An airboat's control electronics need a watertight housing on the foredeck. Datum: the housing's middle on the deck; u to port, v aft. Two M4 anchors sit in the deck at u ±45, v -21. A removable cowl covers it and leaves 55 mm of height at v -52, rising aft; a tank's pocket begins at v 56. Inside go a circuit board, 58 x 70 x 1.6 mm with holes on 50 x 62 mm, and a receiver of 36 x 12 x 22 mm. Four panel sockets with M12 x 1 barrels, 11 mm long and with nuts 15 mm across flats, and one 1/4-36 aerial socket face starboard, where the cables arrive. A flat 5 mm lid on a gasket 2 mm high when closed goes on top, with M3 screws. The boat gets hosed and may capsize. 100 a year.

Height is the tight limit: 44 mm of box, 2 of gasket and 5 of lid make 51 mm, and the screw heads still clear the cowl. The plan is 72 x 104 mm.

Printed PA12 gives ears, posts and bosses in one piece without a mould. It is porous, so it is painted. Walls and floor are 3 mm.

The board stands on four bosses, 9 mm above the deck. Their pilot holes stop 1.5 mm above the underside, so no screw opens a way for water. The receiver stands beside the board at the aft end.

Four 12.3 mm holes in the starboard wall are 21 mm apart, which leaves room between 15 mm nuts. They are 32 mm up, and the 6.5 mm aerial hole sits lower, between the middle two.

The M3 inserts are in corner posts and end blind. The M4 ears stand outside the walls, 4 mm thick, so the deck screws don't pierce the box.

The model, in FreeCAD:

```python
"""Radio box."""

import math
import FreeCAD as App
import Part
from FreeCAD import Vector

M3_INSERT = 4
M4_CLEAR = 4.5
TAPPING_PILOT = 2.3
LEAD_IN = 0.3  # the chamfer at the mouth of threads and seats
BOSS_D = 7
BOSS_FLOOR = 1.5
BOX = (72, 104, 44)
BOX_WALL = 3
BOX_R = 5.5
BOX_POST = 11
BOX_SCREWS = (BOX[0] - BOX_POST, BOX[1] - BOX_POST)
BOX_EARS, BOX_EAR_W, BOX_EAR_T = [(-45, -21), (45, -21)], 16, 4
PORTS, PORT_Z, PORT_HOLE = {"supply": -31.5, "pump": -10.5, "throttle": 10.5, "servo": 31.5}, 32, 12.3  # M8 sockets with M12 x 1 barrels
SMA_Z = 17
SMA_HOLE = 6.5
BOARD_Y = -4
BOARD_HOLES = (50, 62)
BOARD_Z = 9
SIDES = (-1, 1)  # both ways from the middle


def bore(at, along, d, depth):
    """A round hole, or a round boss, from a point along a direction."""
    return Part.makeCylinder(d / 2, depth, at, along)


def lead_in(at, along, d):
    """The chamfer at a hole's mouth."""
    return Part.makeCone(d / 2 + LEAD_IN, d / 2, LEAD_IN, at, along)


def seat(part, at, along, d, depth):
    """Inside a part: a hole that something is pushed or screwed into."""
    return part.cut(bore(at, along, d, depth)).cut(lead_in(at, along, d))


def block(x, y, z, base):
    """A block centred on the z axis, standing at a height."""
    return Part.makeBox(x, y, z, Vector(-x / 2, -y / 2, base))


def ear(x, y):
    """A screw ear with a round end, reaching into the box's wall."""
    r = BOX_EAR_W / 2
    root = x - math.copysign(BOX_EAR_W, x)
    tip = x + math.copysign(r, x)
    sides = Part.makePolygon([Vector(x, y - r, 0), Vector(root, y - r, 0), Vector(root, y + r, 0), Vector(x, y + r, 0)])
    end = Part.Arc(Vector(x, y + r, 0), Vector(tip, y, 0), Vector(x, y - r, 0)).toShape()
    body = Part.Face(Part.Wire(sides.Edges + [end])).extrude(Vector(0, 0, BOX_EAR_T))
    return body.cut(bore(Vector(x, y, 0), Vector(0, 0, 1), M4_CLEAR, BOX_EAR_T))


BOX_CORNERS = [(i * BOX_SCREWS[0] / 2, j * BOX_SCREWS[1] / 2) for i in SIDES for j in SIDES]

length, width, height = BOX
box = block(length, width, height, 0)
box = box.makeFillet(BOX_R, [e for e in box.Edges if e.BoundBox.ZLength > height / 2])
box = box.multiFuse([ear(x, y) for x, y in BOX_EARS]).removeSplitter()

# the inside leaves a post in each corner, rounded towards the middle
post_x, post_y = length / 2 - BOX_POST, width / 2 - BOX_POST
inside = block(length - 2 * BOX_WALL, 2 * post_y, height, BOX_WALL)
inside = inside.fuse(block(2 * post_x, width - 2 * BOX_WALL, height, BOX_WALL)).removeSplitter()
post_edges = [
    e for e in inside.Edges
    if abs(abs(e.CenterOfMass.x) - post_x) < 1e-4 and abs(abs(e.CenterOfMass.y) - post_y) < 1e-4
]
box = box.cut(inside.makeFillet(4, post_edges))

for y in PORTS.values():
    box = seat(box, Vector(BOX_WALL - length / 2, y, PORT_Z), Vector(-1, 0, 0), PORT_HOLE, BOX_WALL)
box = seat(box, Vector(BOX_WALL - length / 2, 0, SMA_Z), Vector(-1, 0, 0), SMA_HOLE, BOX_WALL)

board = [(i * BOARD_HOLES[0] / 2, BOARD_Y + j * BOARD_HOLES[1] / 2) for i in SIDES for j in SIDES]
box = box.multiFuse([bore(Vector(x, y, BOX_WALL), Vector(0, 0, 1), BOSS_D, BOARD_Z - BOX_WALL) for x, y in board]).removeSplitter()
for x, y in board:
    box = box.cut(bore(Vector(x, y, BOARD_Z), Vector(0, 0, -1), TAPPING_PILOT, BOARD_Z - BOSS_FLOOR))
for x, y in BOX_CORNERS:
    box = seat(box, Vector(x, y, height), Vector(0, 0, -1), M3_INSERT, 8)

result = box
Part.show(result)
```
